In a robot's base, a battery drawer slides in from the rear. Electronics have to stand above it. This part guides the one and carries the other.

Datum: chassis floor; x from the centreline, y rearward from the drive axle.
- Drawer 170 wide; the strapped battery reaches z 94.
- M4 threads in the floor at x ±100, y 145, 212 and 429.
- Casters swivel about x ±160, y 340 and sweep a radius of 63 through openings in the floor.
- Two posts, 16 in diameter, stand on the floor at x ±103, y 285.
- On top: computer (M4, 104 × 134 pattern about −20, 207), fuse holder (M4, 44 apart about −46, 432), and two boards (M3, 80 × 130 about 38, 376 and 62 × 120 about −46, 351).
- A cable bridge hangs on four M4 studs at the sides, y 232 and 386, z 81.
- Push-in ties hold leads on the roof at 66, 144 and on the left wall (negative x) at y 432, z 59. Their feet stand 3 mm inside, where only the battery itself passes, 160 wide and up to z 90.
- Loads: 60 N down from the electronics, 177 N up from the battery in a shock.
- Length available: y 120 to 450.

One bent hat does both jobs: its walls guide the drawer and its roof is the shelf. It is 2 mm aluminium 5052-H32, laser-cut, then bent.

- The inside is 173 wide, 1.5 mm clear of the drawer on each side. The roof's underside at z 96 clears the battery's strap by 2 mm.
- It runs from y 132 to 446, long enough for computer, boards and fuses in a row.
- The feet turn outward to the floor's threads. Between y 225 and 412 they are cut away, because at x 109.5 they would stand in the casters' sweep and run into the posts.
- Studs and standoffs are pressed into drilled holes, so boards and computer are fitted from above at the bench. The larger board's two rear standoffs, at y 441, would be only 5 mm from a straight roof end, and a pressed-in M3 standoff needs 6. So the roof bulges by 1 mm round each of these two, to y 447. The rest of its end stays at y 446, because the battery's leads rise close behind it.
- With 177 N along the roof's middle, 177 × 173 / 4 over 209 mm³ gives 37 MPa.
- Two 4.8 mm holes take push-in cable ties.

The part in CadQuery (millimetres):

```python
"""Battery tunnel. The origin lies on the ground, 41 below the chassis floor."""

import cadquery as cq

SIDES = (1, -1)


def pairs(*points):
    """Each point, and its mirror image across x = 0."""
    return [(side * x, y) for x, y in points for side in SIDES]


def corners(x, y):
    return pairs((x, -y), (x, y))


def about(centres, points):
    """The pattern of points, repeated about each centre."""
    return [(a + x, b + y) for a, b in centres for x, y in points]


CLEAR = {3: 3.4, 4: 4.5, 5: 5.5, 6: 6.6, 8: 9}
PRESS_STUD = 4
STANDOFF_D = 4.2
STANDOFF_EDGE = 6  # least distance from a pressed-in standoff's middle to the sheet's edge
WALL = 3  # of all ABS shells
SHEET, SHEET_R = 2, 2  # aluminium brackets: thickness, inner bend radius
FOAM_GAP = 2
SKIRT_Z = 34
CHASSIS_Z = SKIRT_Z + WALL
CHASSIS_T = 4
FLOOR_Z = CHASSIS_Z + CHASSIS_T
BATTERY = (270, 160, 85)
PAD_T = 2
HATCH_W = 170
HATCH_T = 3
HATCH_TOP = FLOOR_Z + HATCH_T
BATTERY_TOP = HATCH_TOP + PAD_T + BATTERY[2]
STRAP_Z = BATTERY_TOP + FOAM_GAP
TUNNEL_W, TUNNEL_Y, TUNNEL_FOOT, TUNNEL_GAP = HATCH_W + 3, (132, 446), 22, (225, 412)  # no feet beside the casters
TUNNEL_SCREWS, ROOF_Z = pairs((100, 145), (100, 212), (100, 429)), STRAP_Z + SHEET + 2
ROOF_TOP = ROOF_Z + SHEET
COMPUTER_AT, COMPUTER_HOLES = (-20, 207), corners(52, 67)
FUSE_AT = (-46, 432)
UNIT_HOLES = pairs((22, 0))
POWER_AT = (38, 376)
POWER_HOLES = corners(40, 65)
CONTROL_AT = (-46, 351)
CONTROL_HOLES = corners(31, 60)
BRIDGE_LEGS = (232, 386)
BRIDGE_STUD_Z = 122
TIE_HOLE = 4.8
POWER_X = 66

BASE_STANDOFFS = about([POWER_AT], POWER_HOLES) + about([CONTROL_AT], CONTROL_HOLES)
ROOF_STUDS = about([COMPUTER_AT], COMPUTER_HOLES) + about([FUSE_AT], UNIT_HOLES)
TUNNEL_WALL = TUNNEL_W / 2 + SHEET
BRIDGE_STUDS = [(y, BRIDGE_STUD_Z) for y in BRIDGE_LEGS]
WALL_TIE = (432, 100)  # y and z
ROOF_TIE = (POWER_X, TUNNEL_Y[0] + 12)


def boss(d, z0, z1, at):
    """A cylinder from z0 to z1 at each point."""
    return cq.Workplane("XY", origin=(0, 0, z0)).pushPoints(at).circle(d / 2).extrude(z1 - z0)


def bend(body, r, *places):
    """Round the lengthwise edges at these places (x and z), on both sides."""
    return (
        body.edges("|Y")
        .filter(lambda e: (round(abs(e.Center().x), 3), round(e.Center().z, 3)) in places)
        .fillet(r)
    )


inner, outer = TUNNEL_W / 2, TUNNEL_WALL
toe = (inner + outer) / 2 + TUNNEL_FOOT
half = [
    (outer, ROOF_TOP),
    (outer, FLOOR_Z + SHEET),
    (toe, FLOOR_Z + SHEET),
    (toe, FLOOR_Z),
    (inner, FLOOR_Z),
    (inner, ROOF_Z),
]

part = (
    cq.Workplane("XZ", origin=(0, TUNNEL_Y[1], 0))
    .polyline(half + [(-x, z) for x, z in reversed(half)])
    .close()
    .extrude(TUNNEL_Y[1] - TUNNEL_Y[0])
)
part = bend(part, SHEET_R + SHEET, (outer, ROOF_TOP), (inner, FLOOR_Z))
part = bend(part, SHEET_R, (inner, ROOF_Z), (outer, FLOOR_Z + SHEET))

part = part.cut(
    cq.Workplane("XY", origin=(0, sum(TUNNEL_GAP) / 2, FLOOR_Z))
    .rect(2 * TUNNEL_W, TUNNEL_GAP[1] - TUNNEL_GAP[0])
    .extrude(4 * SHEET)
)
part = part.cut(boss(CLEAR[4], FLOOR_Z, FLOOR_Z + SHEET, TUNNEL_SCREWS))
part = part.union(boss(2 * STANDOFF_EDGE, ROOF_Z, ROOF_TOP, BASE_STANDOFFS))  # the rear two bulge from the roof's end
part = part.cut(boss(STANDOFF_D, ROOF_Z, ROOF_TOP, BASE_STANDOFFS))
part = part.cut(boss(PRESS_STUD, ROOF_Z, ROOF_TOP, ROOF_STUDS))
part = part.cut(
    cq.Workplane("YZ").pushPoints(BRIDGE_STUDS).circle(PRESS_STUD / 2).extrude(TUNNEL_W, both=True)
)
part = part.cut(
    cq.Workplane("YZ", origin=(-TUNNEL_WALL, 0, 0)).pushPoints([WALL_TIE]).circle(TIE_HOLE / 2).extrude(SHEET)
)
part = part.cut(boss(TIE_HOLE, ROOF_Z, ROOF_TOP, [ROOF_TIE]))

result = part
```
